Wanted: a rotor blade for a small camera quadcopter, for the two rotors that turn counterclockwise from above. Each rotor has two, so we need 400,000 a year.

The blade swings freely on an upright pivot, 5 mm from the motor's shaft, and spin throws it outward. Take the motor's top face as z = 0. The pivot is 2.5 mm in diameter up to z = 3.7, then has a head 4.2 mm across and 0.9 mm high, which must not stand above the blade's root by more than 0.1 mm. The second blade's pivot is 10 mm away, opposite the shaft.

Two blades together lift 0.44 N in hover and about 1.1 N at full throttle, at 13,000 rpm. Seen from above, the aircraft's hood begins 65 mm from the shaft, and the blade must not pass over it. Blades will hit twigs and must bend before they shatter.

Hitting twigs calls for a tough plastic, so the blade is moulded in PA6, with the root and its stepped bore in one piece.

Lift costs less power with a larger disc. The tip reaches 57 mm from the pivot, 62 mm from the shaft, which leaves 3 mm to the hood. The chord is widest, 14.6 mm, at 24 mm from the pivot and falls to about 4 mm at the tip. The pitch falls from about 17° to 10° over the same length, because the tip moves faster.

The blade weighs about 0.65 g, with its centre 28 mm from the shaft. At 13,000 rpm it pulls 0.00065 × 0.028 × 1,361² = 34 N. Where it leaves the root it has about 6.5 mm² of section, so the pull alone gives 5 MPa.

The root is 5.7 mm across and 4.5 mm high. Its 2.7 mm bore is 3.5 mm long, which leaves 0.2 mm of end play, and a 4.4 mm counterbore sinks the head.

CAD program (build123d, mm):

```python
"""Counterclockwise blade."""

from functools import cache
from build123d import *

ROOT_D, ROOT_H, BLADE_PLAY = 5.7, 4.5, 0.1
SHOULDER_D = 2.5
SHOULDER_H = 3.7
BLADE_HEAD_D = 4.2
BLADE_EDGE, CAMBER = 0.5, 0.03
AEROFOIL = [(0, 0), (0.1, 0.65), (0.3, 1), (0.55, 0.85), (0.8, 0.45), (1, 0)]  # share of the chord, share of the thickness
BLADE_ROWS = [(1.5, -2.1, 2, 2.8, 1.6, 1.8), (6.5, -4, 3.3, 3.6, 0.9, 1.5), (13, -5.4, 6.6, 4.4, 0.5, 1.2), (24, -5.6, 8.4, 5.1, 0.9, 1.0),
              (36, -4.5, 8.1, 5.5, 2.3, 0.9), (48, -3.1, 5.7, 5.8, 4, 0.8), (57, -2.4, 1.7, 5.9, 5.2, 0.7)]
ON_FLOOR = (Align.CENTER, Align.CENTER, Align.MIN)


def blade_line(row, face):
    """Points across the blade from its leading edge: on the upper face (1), the mean line (0) or the lower face (-1)."""
    radius, lead, trail, lead_z, trail_z, thick = row
    return [Vector(radius, lead + (trail - lead) * s, lead_z + (trail_z - lead_z) * s + 4 * CAMBER * (trail - lead) * s * (1 - s) + face * (BLADE_EDGE + (thick - BLADE_EDGE) * t) / 2) for s, t in AEROFOIL]


def blade_section(row):
    upper, lower = blade_line(row, 1), blade_line(row, -1)
    steps = [s for s, _ in AEROFOIL]
    return Face(Wire([Edge.make_spline(upper, parameters=steps), Edge.make_line(upper[-1], lower[-1]), Edge.make_spline(lower, parameters=steps), Edge.make_line(lower[0], upper[0])]))


@cache
def make_clockwise_blade():
    with BuildPart() as blade:
        loft([blade_section(row) for row in BLADE_ROWS])
        Cylinder(ROOT_D / 2, ROOT_H, align=ON_FLOOR)
        with Locations((0, 0, ROOT_H)):
            CounterBoreHole(SHOULDER_D / 2 + BLADE_PLAY, BLADE_HEAD_D / 2 + BLADE_PLAY, ROOT_H - SHOULDER_H + 2 * BLADE_PLAY, ROOT_H)
    return blade.part


result = mirror(make_clockwise_blade(), Plane.XZ)
```
